This part hangs a 3.7 kg stage light from a truss clamp, and is one of the two legs on which the light stands on the floor. Distances are from the pivot axis and from the light's middle plane.

- Pivots: an M8 stud on each side. A 25 mm rubber washer bears on the part's inner face at 116.2 mm from the middle plane; a 16 mm steel washer bears outside.
- A second leg turns on the same studs inside this one. Its crossbar sweeps a radius of 163 mm, and its sides run from 115.4 mm off the middle plane at the pivot to 103.5 mm at its crossbar. Within 35 mm of the middle plane that crossbar is stepped in and sweeps only 154 mm, to make room for the clamp's bolt.
- Clamp: one M10 bolt at the middle.
- Load: 110 N at the clamp without lasting bend.
- Indoor use, rough handling, seen against a dark stage.
- 10,000 a year.

The part has to reach round another leg and carry 110 N at its middle, so I bend a U from one strip of S235, 25 × 3 mm. It is blanked, bent and powder coated black.

The crossbar's inner face lies 164.5 mm from the pivot, which lets the other leg pass with 1.5 mm to spare. At the middle 10.5 mm is free, so the clamp's bolt goes in from inside, where its 6.4 mm head clears the other leg. The sides lean in from 117.7 to 109 mm, measured to the strip's middle.

As part of a frame, the crossbar carries about a sixth of load times span: 110 N × 218 mm / 6 = 4.0 N m. At the 10.5 mm bolt hole 14.5 mm of width is left, or 21.8 mm³, so the stress is about 183 MPa against a yield of 235. Strip of 2.5 mm would pass yield.

The ends stay flat for 24 mm below the 8.5 mm pivot holes, so the washers bear fully. Bends have a 4.5 mm inside radius, more than the thickness.

CAD program (CadQuery, mm):

```python
"""Outer yoke."""

import cadquery as cq

PAD_X = 111.5
STRIP_W, STRIP_T, BEND_R, EYE_L, PIVOT_D, CLAMP_D = 25, 3, 4.5, 24, 8.5, 10.5  # the clamp hole takes an M10 bolt
FRICTION_SQUEEZED = 0.85
WASHER_T = 1.6
INNER_X = PAD_X + FRICTION_SQUEEZED + STRIP_T / 2
OUTER_X = INNER_X + FRICTION_SQUEEZED + STRIP_T
OUTER_L = 166
OUTER_PATH = [(OUTER_X, STRIP_W / 2), (OUTER_X, -EYE_L), (109, -OUTER_L)]  # half of the strip's middle line, x and z
KNOB_X = OUTER_X + STRIP_T / 2 + WASHER_T

points = OUTER_PATH + [(-x, z) for x, z in OUTER_PATH[::-1]]
path = cq.Wire.makePolygon([cq.Vector(x, 0, z) for x, z in points]).fillet(BEND_R + STRIP_T / 2)

strip = (
    cq.Workplane("XY", origin=(OUTER_X, 0, STRIP_W / 2))
    .rect(STRIP_T, STRIP_W)
    .sweep(path)
)

# round eyes
eye_ends = (
    cq.Workplane("YZ")
    .center(0, STRIP_W / 2)
    .rect(STRIP_W + 2, STRIP_W)
    .extrude(KNOB_X, both=True)
    .cut(cq.Workplane("YZ").circle(STRIP_W / 2).extrude(KNOB_X, both=True))
)
pivot_holes = cq.Workplane("YZ").circle(PIVOT_D / 2).extrude(KNOB_X, both=True)

result = (
    strip.cut(eye_ends)
    .cut(pivot_holes)
    .faces("<Z")
    .workplane(origin=(0, 0, 0))
    .hole(CLAMP_D)
)
```
